- Job: hangs under a robot's turning turret and strikes a rubber buffer on the fixed base when the swing overruns.
- Datum: the turret's machined underside, on the dog's axis.
- Turret: a round socket, 34 mm across and 44.3 mm deep, in cast aluminium that yields at 165 MPa.
- Retaining plate: 6 mm thick, flat against the underside, with a 30.4 mm hole. It must keep the dog from dropping out.
- Buffer: 12 to 38 mm below the datum. At contact its face stands 12 mm from the dog's axis, on either side.
- The base's shelf lies 41 mm below the datum.
- Load: 200 J of swing, estimated at 30 kN sideways, from both directions.
- Indoors, dust and some oil. 400 a year.

The dog is a short cantilever that is struck from either side, so a round part turned from bar suits it. I use quenched and tempered 42CrMo4.

The buffer's distance fixes the pin at 24 mm diameter. It reaches 29 mm down and so overlaps the buffer by 17 mm, with the load centred 20.5 mm below the underside. Above the pin the root widens to 30 mm. Bending is then 30,000 × 10.5/1,357 = 232 MPa where the pin begins, and 30,000 × 20.5/2,651 = 232 MPa at the underside. Neither place is the weak one, and both are far below this steel's yield.

The shank is 34 mm across and 44 mm long. That length spreads the tilting load: the pressure at the socket's mouth peaks at about 145 MPa, under the casting's 165. Where the shank steps down to the root, a 2 mm shoulder rests on the retaining plate.

The part in CadQuery (millimetres):

```python
"""J1 dog, drawn upside down: z = 0 is the turret's underside and +z points down, so the pin lies at +z and the shank at -z."""

import cadquery as cq

PLAY = 0.03
LEAD = 0.5
DOG_PIN = (24, 29)
DOG_SHANK, DOG_ROOT = (34, 44), (30, 10)

DOG_SHANK_R = (DOG_SHANK[0] - PLAY) / 2
J1_DOG = [(0, -DOG_SHANK[1]), (DOG_SHANK_R, -DOG_SHANK[1]), (DOG_SHANK_R, 0), (DOG_ROOT[0] / 2, 0), (DOG_ROOT[0] / 2, DOG_ROOT[1] / 2),
          (DOG_PIN[0] / 2, DOG_ROOT[1]), (DOG_PIN[0] / 2, DOG_PIN[1]), (0, DOG_PIN[1])]

result = (
    cq.Workplane("XZ")
    .polyline(J1_DOG)
    .close()
    .revolve(360, (0, 0), (0, 1))
    .faces("<Z").edges().chamfer(1)
    .faces(">Z").edges().chamfer(LEAD)
)
```
